- Hollow gear that turns the input of a robot's roll reducer while cables pass through its middle.
- Measure z from the reducer's input face, toward the wheel.
- Reducer input: spigot 44 mm across, 4 mm long; six M3 threads, 8 mm deep, on a 53 mm circle.
- Pinion: module 1.25, 48 teeth, from z 1.5 to 15.5, at 75 mm centre distance; the step-down is 1.5 to 1.
- A fixed cable tube, 39 mm across, runs through the whole wheel. Its wider collar starts at z 30.5.
- A lip seal for a 45 mm shaft touches at about z 26 and keeps the gear grease in.
- Peak torque 2.2 N m, up to 3,100 rpm; 400 a year.

Ratio and centre distance give 72 teeth, on a blank 92.5 mm across and 14 mm wide. The tooth force is only 2.2 / 0.045 = 49 N, so the middle of the wheel sets the shape.

The tube needs 39 mm and the seal wants 45, so the hub is a thin sleeve: bored 41 mm, which leaves 1 mm round the tube, with a 2 mm wall. It ends at z 29, past the seal's lip and 1.5 mm short of the tube's collar. The lip rubs at π × 0.045 × 3,100 / 60 = 7.3 m/s, which calls for a hard, ground track. Case-hardened 16MnCr5 gives that and durable teeth in one treatment.

A 44 mm recess, 5 mm deep, centres the wheel on the spigot and is ground too. Six M3 screws pass through the full width. Their heads clear the hub by just over 1 mm.

The part in FreeCAD (millimetres):

```python
"""Roll wheel."""

import math
import FreeCAD as App
import Part
from FreeCAD import Vector

LEAD_IN = 0.5
CLEARANCE = {3: 3.4, 4: 4.5, 5: 5.5, 6: 6.6, 8: 9, 10: 11, 14: 15.5, 16: 18}
ROLL_SEAL_SHAFT = 45
MODULE, TEETH, WIDTH, BACKLASH = 1.25, 72, 14, 0.1
CASE_BACK = 104
GEAR_COVER_T = 10
ROLL_BORE = 41
ROLL_INPUT_X = 126
ROLL_INPUT_PCD = 53
ROLL_SPIGOT = 44
GUARD_PILOT_L = 1.5

Z_AXIS = Vector(0, 0, 1)


def polar(radius, degrees, z=0):
    return Vector(radius * math.cos(math.radians(degrees)), radius * math.sin(math.radians(degrees)), z)


def tooth_gap(z0, z1):
    """The gap between the first tooth, which lies on x, and the second; involute of 20 degrees."""
    pitch, pressure = MODULE * TEETH / 2, math.radians(20)
    base, tip, root = pitch * math.cos(pressure), pitch + 1.2 * MODULE, pitch - 1.25 * MODULE

    def flank(radius, side):
        roll = math.acos(base / radius)
        half = (math.pi * MODULE / 2 + BACKLASH) / (2 * pitch) - math.tan(pressure) + pressure + math.tan(roll) - roll
        return polar(radius, 180 / TEETH + side * math.degrees(half), z0)

    rising, falling = ([flank(r, side) for r in (root, (root + tip) / 2, tip)] for side in (-1, 1))
    outline = Part.Wire([
        Part.Arc(*rising).toShape(),
        Part.LineSegment(rising[2], falling[2]).toShape(),
        Part.Arc(*falling[::-1]).toShape(),
        Part.LineSegment(falling[0], rising[0]).toShape(),
    ])
    return Part.Face(outline).extrude(Vector(0, 0, z1 - z0))


ROLL_HUB_END = ROLL_INPUT_X - CASE_BACK + GEAR_COVER_T - GUARD_PILOT_L - 1.5  # the seal's track

# The turned blank as (radius, z), with a lead-in on every outside corner
blank_r = MODULE * (TEETH + 2) / 2
hub_r = ROLL_SEAL_SHAFT / 2
bore_r = ROLL_BORE / 2
spigot_r = ROLL_SPIGOT / 2
profile = [
    (blank_r - LEAD_IN, 0),
    (blank_r, LEAD_IN),
    (blank_r, WIDTH - LEAD_IN),
    (blank_r - LEAD_IN, WIDTH),
    (hub_r, WIDTH),
    (hub_r, ROLL_HUB_END - LEAD_IN),
    (hub_r - LEAD_IN, ROLL_HUB_END),
    (bore_r + LEAD_IN, ROLL_HUB_END),
    (bore_r, ROLL_HUB_END - LEAD_IN),
    (bore_r, 5 + LEAD_IN),
    (bore_r + LEAD_IN, 5),
    (spigot_r, 5),
    (spigot_r, LEAD_IN),
    (spigot_r + LEAD_IN, 0),
]
points = [Vector(r, 0, z) for r, z in profile]
part = Part.Face(Part.makePolygon(points + points[:1])).revolve(Vector(0, 0, 0), Z_AXIS, 360)
# The seam of the blank goes into the first tooth gap, so that every tooth tip is one face
part.rotate(Vector(0, 0, 0), Z_AXIS, 180 / TEETH)

screws = [
    Part.makeCylinder(CLEARANCE[3] / 2, WIDTH + 2, polar(ROLL_INPUT_PCD / 2, 60 * k, -1))
    for k in range(6)
]
part = part.cut(screws)

gap = tooth_gap(-0.1, WIDTH + 0.1)
part = part.cut([gap.rotated(Vector(0, 0, 0), Z_AXIS, 360 * k / TEETH) for k in range(TEETH)])

result = part
Part.show(result)
```
